Background: a thick round glass closes the front of a CO2 pressure chamber. This part holds the glass in against the pressure, and the user looks through it.

Distances run forward from the front of the plastic cushion on the glass (42 mm outside, 25 mm bore):
- at 0.7 mm the vessel steps out from a 42.3 mm to a 50.6 mm bore;
- from 3.7 to 12.5 mm it has an M50 × 1.5 internal thread;
- from 14 to 20 mm a cover with a 51 mm opening surrounds the part;
- at 22 mm a splinter guard begins.

Requirements:
- Carry 17 kN from the glass at the 172 bar proof test.
- Press on the glass alone, never on the vessel's step.
- Seat an O-ring, 37.5 mm bore and 2 mm cord, against the cushion.
- Leave at least 22 mm of clear view, open to slanting sight.
- Tighten to 20 N·m with a flat spanner from the front.
- 120 a year.

The 17 kN goes through 8.8 mm of engaged thread. With three quarters of the root cylinder as metal, shear is 17,200/(0.75 × π × 48.4 × 8.8) = 17 MPa, low for stainless 316 and for the brass round it.

A 38 mm nose presses on the cushion over 643 mm², which is 27 MPa at proof. It is 1.5 mm long, so the shoulder behind it stays 0.8 mm clear of the vessel's step and all the clamping reaches the glass. The O-ring stretches over this nose and is squeezed from 2 to 1.5 mm.

The 25 mm bore matches the cushion and then opens to 37 mm over a 15 mm cone, for slanting sight. At 19.5 mm long, the ring ends 0.5 mm below the cover's face, where a spanner narrower than the opening reaches two slots, 3 mm wide and 2.5 mm deep.

It is turned from bar, with nose and thread in one chucking so that it presses squarely, and then slotted.

The model, in OpenSCAD:

```openscad
// Retaining ring.

$fn = 96;

M50_D = 50;  // M50x1.5
VIEW_D = 25;
CONE_D = 37;
CONE_L = 15;
RING_L = 19.5;  // tightened to 20 Nm
RING_NOSE_D = 38;
RING_NOSE_L = 1.5;
RING_SLOT_W = 3;
RING_SLOT_DEPTH = 2.5;
eps = 0.01;

// The outline of a cylinder with both edges chamfered.
function barrel(d, z0, z1, edge) =
    [[d - 2 * edge, z0], [d, z0 + edge], [d, z1 - edge], [d - 2 * edge, z1]];

// Revolves an outline of [diameter, z] about z.
module turned(outline) {
    rotate_extrude()
        polygon([for (p = outline) [p[0] / 2, p[1]]]);
}

RING = concat(
    [[RING_NOSE_D, 0], [RING_NOSE_D, RING_NOSE_L]],
    barrel(M50_D, RING_NOSE_L, RING_L, 1)
);
BORE = [[CONE_D, RING_L], [VIEW_D, RING_L - CONE_L], [VIEW_D, 0]];

difference() {
    turned(concat(RING, BORE));

    // slots for the flat spanner
    translate([-M50_D, -RING_SLOT_W / 2, RING_L - RING_SLOT_DEPTH])
        cube([2 * M50_D, RING_SLOT_W, RING_SLOT_DEPTH + eps]);
}
```
